This piece closes a joint's motor housing and holds the rotor's rear bearing, the brake, a sensor board and the cover. Zero is its seat in the housing; plus is rearwards, and angles start at the right, seen from the rear.

Housing: 63 H6 bore, M2 threads on 57 mm at 30, 120, 210 and 300 degrees, a 2 mm pin at 0. Bearing: 27 x 4, from -6.1, with a 1 mm wave spring behind. Brake: bore 30, from -5 to 0, with three M2 screws on 46.8 mm at 30, 150 and 270; it reacts 0.5 N m.

An encoder hub spins inside at 4,000 rpm: 22.4 mm across up to 1.9, 32 mm to 3.1, then 45.2 mm. The board is 60.6 mm across and lies at 6, with M1.6 screws on 56 mm from 60 degrees, every 90, and a notch 4.4 mm wide round each cover screw. The cover has a 63.1 mm bore from 6 and M1.6 screws on 58 mm from 45 degrees, every 90, starting at 7.5. Ten leads pass at the top, between 10 mm left and 7.5 mm right, 24.4 to 31 mm from the axis.

The loads are light; alignment and room are the task. I turn 6061, with the bearing seat and the housing pilot in one chucking, then hollow it from the rear, mill it and anodise it. The bearing seat and the housing pilot are masked for that: a film of 10 microns would take about 10 microns off the seat's bore, and the bearing could stick.

A 29.98 mm boss reaches forward. It holds the bearing inside and centres the brake outside, so the two share the same length. The bearing's bore is a sliding H6 fit, because the wave spring must move the outer ring.

The web is 1.5 mm thick, and the brake screws' heads are sunk into it to 0.7 mm, so they end 0.4 mm under the spinning hub. The cavity is 46.4 mm across, 0.6 mm clear of that hub.

At the top a notch 21.6 mm wide, open to the rim, gives the leads room to bow. A 0.9 mm wall is left between them and the hub. At the rear a thin lip rises 1.5 mm past the board's seat and centres the cover, with four small pillars for its screws. A shallow 51 mm recess clears the tracks under the board.

The model, in CadQuery:

```python
"""Rear carrier."""

import math
import cadquery as cq

BODY_D = 66
COVER_Z = 58
EDGE = 0.2  # broken edge
LEAD_IN = 0.3  # chamfer of pilots and seats
PILOT_PLAY = 0.02  # comes off the spigot
CLOSE_PLAY = 0.01  # the same, on the short pilot in the housing; fine turned to ISO 286 H6/h6
H6 = 0.008  # bearing seats, ISO 286 H6: the thin rings keep their clearance
PITCH = {1.6: 0.35, 2: 0.4, 2.5: 0.45, 3: 0.5, 4: 0.7, 5: 0.8}
CLEARANCE = {1.6: 1.8, 2: 2.2, 2.5: 2.7, 3: 3.2, 4: 4.3}  # ISO 273 fine, M1.6 medium
COUNTERBORE = {1.6: 3.3, 2: 4.1, 2.5: 4.7}
DRILL_POINT = 140
TAP_RUN_OUT = 1.6  # pitches of core hole under a blind thread
PIN_D = 2


def spaced(count, first=0):
    return [first + k * 360 / count for k in range(count)]


def polar(diameter, angles):
    return [(diameter / 2 * math.cos(math.radians(a)), diameter / 2 * math.sin(math.radians(a))) for a in angles]


REAR_PCD = 58
COVER_ANGLES = spaced(4, 45)
COVER_SCREW_XY = polar(REAR_PCD, COVER_ANGLES)
REAR_BEARING = (20, 27, 4)  # 6704
REAR_BEARING_Z = 45.9
WAVE_SPRING_H = 1
M1_6_DEPTH = 4.3
CARRIER_Z, CARRIER_D, CARRIER_WEB, CARRIER_INSIDE_D = 52, 63, 1.5, 46.4
CARRIER_H = COVER_Z - CARRIER_Z
CARRIER_LIP_D, CARRIER_LIP_H, CARRIER_BOSS_D = 61.2, 1.5, 30
PILLAR_W = 3.6
CARRIER_PILLAR_ROOT = 1.3
CARRIER_BORE, BRAKE_SCREW_SEAT = 24, 0.7
BOARD_RELIEF_D, BOARD_RELIEF_DEPTH = 51, 0.8  # clears the tracks and vias under the control board
CARRIER_PCD = 57
CARRIER_SCREW_SEAT = 2
CARRIER_SCREW_XY = polar(CARRIER_PCD, spaced(4, 30))
DOWEL_XY = polar(CARRIER_PCD, [0])
LEAD_WAY_W, LEAD_WAY_D, LEAD_WAY_CORNER = 21.6, 48.2, 2.2  # a notch for the leads, open to the rim and walled off from the encoder hub
BRAKE_PCD, POST_ANGLES = 46.8, spaced(3, 30)
BRAKE_SCREW_XY = polar(BRAKE_PCD, POST_ANGLES)
BOARD_SCREW_XY = polar(56, spaced(4, 60))
CARRIER_FRONT = REAR_BEARING_Z - CARRIER_Z
WAVE_SPRING_SEAT = CARRIER_FRONT + REAR_BEARING[2] + WAVE_SPRING_H
CARRIER_OUTSIDE = [
    (CARRIER_BOSS_D - PILOT_PLAY, CARRIER_FRONT, LEAD_IN), (CARRIER_BOSS_D - PILOT_PLAY, 0),
    (CARRIER_D - CLOSE_PLAY, 0, LEAD_IN), (CARRIER_D - CLOSE_PLAY, CARRIER_H + CARRIER_LIP_H, LEAD_IN)]
CARRIER_INSIDE = [
    (REAR_BEARING[1] + H6, CARRIER_FRONT, LEAD_IN), (REAR_BEARING[1] + H6, WAVE_SPRING_SEAT), (CARRIER_BORE, WAVE_SPRING_SEAT),  # the outer ring slides
    (CARRIER_BORE, CARRIER_WEB, EDGE), (CARRIER_INSIDE_D, CARRIER_WEB), (CARRIER_INSIDE_D, CARRIER_H - BOARD_RELIEF_DEPTH),
    (BOARD_RELIEF_D, CARRIER_H - BOARD_RELIEF_DEPTH), (BOARD_RELIEF_D, CARRIER_H + CARRIER_LIP_H)]


def section(outside, inside):
    """Half section between two contours, with its chamfers, ready to revolve about z."""
    corners = outside + inside[::-1]
    points = []
    for k, (d, z, *size) in enumerate(corners):
        corner = cq.Vector(d / 2, z)
        if not size:
            points.append((corner.x, corner.y))
            continue
        for other in (corners[k - 1], corners[(k + 1) % len(corners)]):
            along = (cq.Vector(other[0] / 2, other[1]) - corner).normalized()
            point = corner + along * size[0]
            points.append((point.x, point.y))
    return cq.Workplane("XZ").polyline(points).close()


def point_length(d):
    return d / 2 / math.tan(math.radians(DRILL_POINT / 2))


def blind_hole(d, depth, core, core_depth):
    """Cutter for a tapped or reamed hole that runs down from z = 0, with its drilled core and point."""
    return (
        cq.Workplane("XZ")
        .polyline([(0, 0), (0, -core_depth - point_length(core)), (core / 2, -core_depth), (core / 2, -depth), (d / 2, -depth), (d / 2, 0)])
        .close()
        .revolve(360, (0, 0, 0), (0, 1, 0))
    )


def tapped_hole(m, depth):
    return blind_hole(m, depth, m - PITCH[m], depth + TAP_RUN_OUT * PITCH[m])


def from_rear(body, points, z):
    return body.copyWorkplane(cq.Workplane("XY", origin=(0, 0, z))).pushPoints(points)


def rim_slots(pcd, angles, width, height):
    """Slots that start round on a bolt circle and run out through the rim."""
    return (
        cq.Workplane("XY")
        .polarArray(pcd / 2 + width, angles[0], 360, len(angles))
        .slot2D(3 * width, width)
        .extrude(height)
    )


def notched_disc(d, width, corner, height):
    """A disc with a notch at each cover screw."""
    return (
        cq.Workplane("XY")
        .circle(d / 2)
        .extrude(height)
        .cut(rim_slots(REAR_PCD, COVER_ANGLES, width, height))
        .edges("|Z")
        .filter(lambda e: math.hypot(e.Center().x, e.Center().y) > d / 2 - 0.01 and abs(e.Center().y) > width)
        .fillet(corner)
    )


def lead_way(height):
    return (
        cq.Workplane("XY")
        .moveTo(0, BODY_D / 4)
        .rect(LEAD_WAY_W, BODY_D / 2)
        .extrude(height)
        .cut(cq.Workplane("XY").circle(LEAD_WAY_D / 2).extrude(height))
        .edges("|Z")
        .edges("<Y")
        .fillet(LEAD_WAY_CORNER)
    )


carrier = section(CARRIER_OUTSIDE, CARRIER_INSIDE).revolve(360, (0, 0, 0), (0, 1, 0))

# seat of the control board, between the pillars
seat = notched_disc(CARRIER_LIP_D, PILLAR_W, CARRIER_PILLAR_ROOT, CARRIER_LIP_H)
carrier = carrier.cut(seat.translate((0, 0, CARRIER_H)))
carrier = carrier.newObject(carrier.faces(">Z").val().innerWires()).edges().chamfer(EDGE)
carrier = carrier.cut(lead_way(CARRIER_H + CARRIER_LIP_H))

carrier = from_rear(carrier, CARRIER_SCREW_XY, CARRIER_H).cboreHole(CLEARANCE[2], COUNTERBORE[2], CARRIER_H - CARRIER_SCREW_SEAT)
carrier = from_rear(carrier, BRAKE_SCREW_XY, CARRIER_H).cboreHole(CLEARANCE[2], COUNTERBORE[2], CARRIER_H - BRAKE_SCREW_SEAT)
carrier = from_rear(carrier, DOWEL_XY, CARRIER_H).hole(PIN_D + 0.05)

screw_hole = tapped_hole(1.6, M1_6_DEPTH).val()
carrier = from_rear(carrier, COVER_SCREW_XY, CARRIER_H + CARRIER_LIP_H).cutEach(lambda loc: screw_hole.moved(loc), True)
carrier = from_rear(carrier, BOARD_SCREW_XY, CARRIER_H).cutEach(lambda loc: screw_hole.moved(loc), True)

result = carrier
```
